Users open the lid of a 300 °C hot plate by this knob, about 50 times a day for seven years. It is the only part of the lid they may touch, so it has to stay below 60 °C.

It mounts on the outer face of an aluminium arm beside the lid; take that face as datum. The arm is 20 mm high and 10 mm thick, with an M6 thread right through. PEEK spacers hold it 12 mm off the lid, which reaches about 120 °C, and its screws touch it only through PEEK washers. A set screw in the arm meets this thread from the side, 5 mm below the face. The knob's axis is parallel to the lid's hinge, and the lid swings through 105° while the hand holds on.

Moving the lid takes 11 N. The most the knob sees is 17 N across its axis, since a harder push on the open lid tips the unit. It may stand out 60 mm at most. It gets wiped with isopropanol. We need 300 a year.

The hand keeps its hold while the lid swings through 105°, so the grip is round and the fingers can roll on it. It measures 25 mm across and 16 mm long, with 1 mm chamfers on both edges.

I turn it from 303 stainless, polish it and passivate it. It stands isopropanol without a coating that could wear off, and it conducts about a tenth as much heat as aluminium. A neck 12 mm thick and 10 mm long narrows the heat path and keeps the fingers off the arm. Steel and neck alone don't keep the knob below 60 °C: the neck passes 0.016 × 113 / 10 = 0.18 W/K, and the knob sheds only about 0.025 W/K to the air, so it takes on 0.18 / 0.205 = 88% of the arm's rise over the room. In a room at 25 °C the arm may thus reach 25 + 35 / 0.88 = 65 °C at most. That is up to its PEEK spacers and washers, and has yet to be measured with the plate at 300 °C.

The M6 stud is 10 mm long and ends flush with the arm's inner face. Its first 2 mm are relieved to 4.6 mm so the neck seats flat; the set screw bears on full thread further in. The relief is the weakest section. With 17 N at the middle of the grip, 20 mm from the first thread, it sees 32 × 340 / (π × 4.6³) = 36 MPa, far below the steel's yield.

The part in FreeCAD (millimetres):

```python
"""Knob."""

import FreeCAD as App
import Part
from FreeCAD import Vector

KNOB_D, KNOB_L, KNOB_CHAMFER, NECK_D, NECK_L = 25, 16, 1, 12, 10
STUD_L, RELIEF_D, RELIEF_L = 10, 4.6, 2  # the knob's M6 stud

knob = Part.makeCylinder(KNOB_D / 2, KNOB_L, Vector(0, 0, NECK_L))
knob = knob.makeChamfer(KNOB_CHAMFER, [e for e in knob.Edges if isinstance(e.Curve, Part.Circle)])

neck = Part.makeCylinder(NECK_D / 2, NECK_L)
relief = Part.makeCylinder(RELIEF_D / 2, RELIEF_L, Vector(0, 0, -RELIEF_L))
stud = Part.makeCylinder(3, STUD_L - RELIEF_L, Vector(0, 0, -STUD_L))
stud_end = [e for e in stud.Edges if abs(e.CenterOfMass.z + STUD_L) < 1e-4]
stud = stud.makeChamfer(KNOB_CHAMFER, stud_end)

result = knob.multiFuse([neck, relief, stud]).removeSplitter()
Part.show(result)
```
